Two idler gears in a robot's wrist turn independently on one fixed axis, between the floor of an aluminium gear room and its cover. Measured from that floor, which is 11 mm thick, the gears' 15 x 28 x 10 bearings sit at 7 to 17 and 21 to 31 mm, with a loose spacer of 15 x 18 x 4 after each, and the cover's inner face is at 35 mm, with a 15 mm bore 6.5 deep for the axis; a flange 4 mm high lies on the floor under the inner gear, with its edge 9.5 mm from the axis. The teeth load the outer gear with up to 900 N and the inner with 360 N, everything runs in grease, the gears must be fitted one by one from the cover's side, and 300 sets a year are built.

Since the gears go on from one side, the axis is a stepped stud, fixed in the floor and steadied by the cover. It's turned from C45 and ground on its foot and its journal.

The foot is 10.02 mm thick and 10 long, pressed into a 10 mm hole, and ends 1 mm short of the floor's far side. An 18 mm collar rests on the floor and is 7 mm high. It sets the first bearing's place, and so lifts the inner gear over the flange below.

The rest is one journal of 14.98 mm, on which both bearings and both spacers slide and which ends 6 mm deep in the cover. Held at both ends, it sees less than 9 N m of bending, or under 30 N/mm² at 15 mm diameter. The pressed foot takes a share of it and is the weaker section: at 10 mm diameter, 9 N m would make 92 N/mm², while C45 yields only above 300. A stud held only in the floor would put the whole bending moment, 28 N m, into its 10 mm foot, at 280 N/mm², and into the aluminium round it.

The model, in CadQuery:

```python
"""Idler stud. Stands in the floor of the gear room and in its cover, with both idler gears between them.

Heights count from the middle of the wrist toward the cover: the floor lies at 53, and the cover's inner face at 88.
"""

import cadquery as cq

RING_PLAY = 0.02

TRAIN_FLOOR = 53
COVER_FACE = 88
BEARINGS = {"6901": (12, 24, 6), "3902": (15, 28, 10)}
SHAFT_D = 12
TRAIN_AT, IDLER_LIP, SPACER = {5: 72, 6: 58}, 2, (15, 18, 4)
STUD_FOOT = (10, 10)
STUD_TIGHT = 0.02
EASE = 0.5

IDLER_JOURNAL, COVER_JOURNAL = BEARINGS["3902"][0] - RING_PLAY, (SHAFT_D, COVER_FACE + BEARINGS["6901"][2])
COLLAR_TOP = TRAIN_AT[6] + IDLER_LIP

foot = (
    cq.Workplane("XY", origin=(0, 0, TRAIN_FLOOR - STUD_FOOT[1]))
    .circle((STUD_FOOT[0] + STUD_TIGHT) / 2)
    .extrude(STUD_FOOT[1])
    .faces("<Z")
    .chamfer(EASE)
)
collar = (
    cq.Workplane("XY", origin=(0, 0, TRAIN_FLOOR))
    .circle(SPACER[1] / 2)
    .extrude(COLLAR_TOP - TRAIN_FLOOR)
    .edges("%CIRCLE")
    .chamfer(EASE)
)
journal = (
    cq.Workplane("XY", origin=(0, 0, COLLAR_TOP))
    .circle(IDLER_JOURNAL / 2)
    .extrude(COVER_JOURNAL[1] - COLLAR_TOP)
    .faces(">Z")
    .chamfer(EASE)
)

stud = foot.union(collar).union(journal)

result = stud
```
